This piece joins two frame beams of a cargo drone and holds a rotor arm; 480 are needed a year, for outdoor use. From the aircraft's centre (x across, y along, z from mid-height), the side beam's outer face is at x = 205 mm and the end beam's at y = 380; both are boxes 70 high, 40 wide, 2.5 in the wall. The arm's 60 mm tube runs through (200, 350) at 33° to x, and lifts with 935 N at 778 mm from there. Two M5 screws enter the tube at mid-height, one from each side, 30 mm out from the same point. M5 screws come through the beams' tops and bottoms at (193, 279), (181, 250), (121, 359) and (76, 359), and through the end beam's outer face at x = 130 and 165, z = ±24. A leg plate below has four more, 38 x 53 mm apart, centred 20 mm back along the arm. Four 6.5 mm leads, within 15.6 mm of mid-height, pass from side beam to tube, by a slot in the beam's inner face from y = 234 to 282.

The arm brings 935 N x 0.733 m = 685 N m to the block's outer face, so the tube is bonded into a seat 65 mm deep. A tenon runs into each beam with 0.4 mm of room for epoxy above, below and on the outer side. The tenons are forked: prongs 15.1 mm thick leave a 34 mm gap, which lets the leads through and still gives the M5 screws a long thread. Behind the seat a 50 mm bore carries the leads on.

I mill it from solid 6061-T6, because two oblique tenons and a fitted bore must agree in one piece. The top and bottom are alike, with leg threads in both. Turned over, the block becomes its own opposite hand and serves all four corners. Round reliefs at the tenons' roots make room for the tips of the mitred beams. The snout is eight-sided, 68 mm across flats, with a clearance hole on each side for the screws that enter the tube.

The model, in FreeCAD:

```python
"""Corner block. The same either way up, so that one piece serves all four corners.

The origin is the aircraft's point (200, 350) at mid-height, with x outward along the arm and z up.
"""

import FreeCAD as App
import Part
from FreeCAD import Vector
from math import cos, radians, sin, tan

BOTH = (-1, 1)
PITCH = {3: 0.5, 4: 0.7, 5: 0.8, 6: 1, 8: 1.25, 10: 1.5, 12: 1.75}
LEAD_IN = 0.5
CLEAR = {3: 3.4, 4: 4.5, 5: 5.5, 6: 6.6, 8: 9, 12: 13}
HALF_W, HALF_L = 205, 380
BEAM_H, BEAM_W, BEAM_WALL = 70, 40, 2.5
ROOT = (200, 350)
YAW = 33
CORNER_BACK, SNOUT, SNOUT_NECK = 60, 45, 12
BOND_LINE = 0.4  # epoxy above, below and outside each tenon, and inside the end beam's; beams and root tubes are drawn sections, true to 0.15
TENON_TOP, TENON_GAP = BEAM_H / 2 - BEAM_WALL - BOND_LINE, 17  # forked tenons, the leads pass between the prongs
END_TENON, SIDE_TENON = (62, HALF_L - BEAM_W + BEAM_WALL + BOND_LINE), (174, 232)  # inner corner of each tenon's tip
TENON_RADIUS = 9.5
CORNER_SEAT, CORNER_BORE = -20, 50
FACE_SCREWS = [(x, z) for x in (130, 165) for z in (-24, 24)]
COVER_SCREW, TOWER = (193, 279), (181, 250)
END_SCREWS = [(121, 359), (76, 359)]  # through both flanges of an end beam into the prongs
SEAT_D = 60.3
FLATS, BEVEL = 68, 18  # the eight-sided section of the fittings
CORNER_SCREW_X = 30
LEG_AT = -20
LEG_SCREWS = [(x, y) for x in (-19, 19) for y in (-26.5, 26.5)]


def tapped(d, depth, point, normal):
    """Blind threads, drilled on past the tap."""
    return [
        *drilled(d, depth, point, normal),
        *drilled(core_drill(d), depth + 3 * PITCH[d], point, normal),
    ]


def drilled(d, depth, point, normal):
    return [Part.makeCylinder(d / 2, depth, point, normal * -1)]


def seat(d, depth, point, normal, edge=LEAD_IN):
    """A bore with a lead-in."""
    return [
        *drilled(d, depth, point, normal),
        Part.makeCone(d / 2 + edge, d / 2, edge, point, normal * -1),
    ]


def core_drill(d):
    return round(d - PITCH[d] + 0.01, 1)


def corners_near(solid, points):
    """The upright edges whose midpoints are at the points."""
    return [min(solid.Edges, key=lambda e: (e.CenterOfMass - p).Length) for p in points]


def mirrored(half):
    """A whole outline from its half at +x."""
    return [*half, *[(-x, y) for x, y in reversed(half)]]


def turned(v):
    return App.Rotation(Vector(0, 0, 1), -YAW).multVec(v)


def on_corner(x, y, z=0):
    """A point of the body's rear right corner, in the corner block's own coordinates."""
    return turned(Vector(x - ROOT[0], y - ROOT[1], z))


def mitre_x(y):
    """Where the end beam meets the corner block's flank."""
    return ROOT[0] + (y - ROOT[1]) / tan(radians(YAW)) - FLATS / 2 / sin(radians(YAW))


def mitre_y(x):
    """Where the side beam meets the other flank."""
    return ROOT[1] + (x - ROOT[0]) * tan(radians(YAW)) - FLATS / 2 / cos(radians(YAW))


def relief(root, tip, s):
    """The arc cut into a tenon's outer side at its root, and the arc's far end."""
    centre = root + Vector(0, s * TENON_RADIUS, 0)
    along = (tip - root).normalize()
    end = root + along * (2 * along.dot(centre - root))
    middle = centre + ((root + end) * 0.5 - centre).normalize() * TENON_RADIUS
    return Part.Arc(root, middle, end).toShape(), end


TENON_X, TENON_Y = HALF_W - BEAM_WALL - BOND_LINE, HALF_L - BEAM_WALL - BOND_LINE
OCTAGON = mirrored([(FLATS / 2 - BEVEL, -FLATS / 2), (FLATS / 2, BEVEL - FLATS / 2), (FLATS / 2, FLATS / 2 - BEVEL), (FLATS / 2 - BEVEL, FLATS / 2)])
# each hole is a point on a face and the face's normal there
CORNER_LEG_HOLES = [(Vector(LEG_AT + x, y, s * BEAM_H / 2), Vector(0, 0, s)) for s in BOTH for x, y in LEG_SCREWS]
CORNER_PRONG_HOLES = [(on_corner(*p, s * TENON_TOP), Vector(0, 0, s)) for s in BOTH for p in (COVER_SCREW, TOWER, *END_SCREWS)]
CORNER_FACE_HOLES = [(on_corner(x, TENON_Y, z), turned(Vector(0, 1, 0))) for x, z in FACE_SCREWS]


def side_holes(*places):
    return [(Vector(x, s * FLATS / 2, 0), Vector(0, s, 0)) for x in places for s in BOTH]


roots = [on_corner(mitre_x(TENON_Y), TENON_Y), on_corner(TENON_X, mitre_y(TENON_X))]
back_end = Vector(-CORNER_BACK, (END_TENON[1] - ROOT[1] + CORNER_BACK * sin(radians(YAW))) / cos(radians(YAW)), 0)
back_side = Vector(-CORNER_BACK, (ROOT[0] - SIDE_TENON[0] - CORNER_BACK * cos(radians(YAW))) / sin(radians(YAW)), 0)
tips = [on_corner(END_TENON[0], TENON_Y), on_corner(*END_TENON), on_corner(*SIDE_TENON), on_corner(TENON_X, SIDE_TENON[1])]

# reliefs for the beams' mitred tips
end_relief, end_start = relief(roots[0], tips[0], 1)
side_relief, side_start = relief(roots[1], tips[3], -1)
sides = Part.makePolygon([end_start, *tips[:2], back_end, back_side, *tips[2:], side_start])
profile = Part.Face(Part.Wire([end_relief, *sides.Edges, side_relief, Part.LineSegment(roots[1], roots[0]).toShape()]))
tenons = profile.translated(Vector(0, 0, -TENON_TOP)).extrude(Vector(0, 0, 2 * TENON_TOP))
tenons = tenons.makeFillet(TENON_RADIUS, corners_near(tenons, [back_end, back_side]))
tenons = tenons.makeChamfer(2.5, corners_near(tenons, tips))

# the gaps between the prongs
side_gap = Part.makeBox(260, 120, 2 * TENON_GAP, Vector(-130, -FLATS / 2 - 120, -TENON_GAP))
side_gap = side_gap.makeFillet(TENON_RADIUS, [e for e in side_gap.Edges if e.BoundBox.XLength > 250])
end_gap = Part.makeBox(260, 120, 2 * TENON_GAP, Vector(-130, FLATS / 2, -TENON_GAP))
tenons = tenons.cut(side_gap).cut(end_gap)

body = Part.makeBox(CORNER_BACK + SNOUT_NECK, FLATS, BEAM_H, Vector(-CORNER_BACK, -FLATS / 2, -BEAM_H / 2))
octagon = [Vector(SNOUT_NECK, y, z) for y, z in OCTAGON]
snout = Part.Face(Part.makePolygon([*octagon, octagon[0]])).extrude(Vector(SNOUT - SNOUT_NECK, 0, 0))
block = tenons.fuse(body).fuse(snout).removeSplitter()

mouth = (Vector(SNOUT, 0, 0), Vector(1, 0, 0))
holes = seat(SEAT_D, SNOUT - CORNER_SEAT, *mouth)
holes += drilled(CORNER_BORE, SNOUT + CORNER_BACK + 40, *mouth)
for place in CORNER_LEG_HOLES + CORNER_FACE_HOLES:
    holes += tapped(5, 11, *place)
for place in CORNER_PRONG_HOLES:
    holes += drilled(5, TENON_TOP, *place)
for place in side_holes(CORNER_SCREW_X):
    holes += drilled(CLEAR[5], 10, *place)
for hole in holes:
    block = block.cut(hole)

result = block
Part.show(result)
```
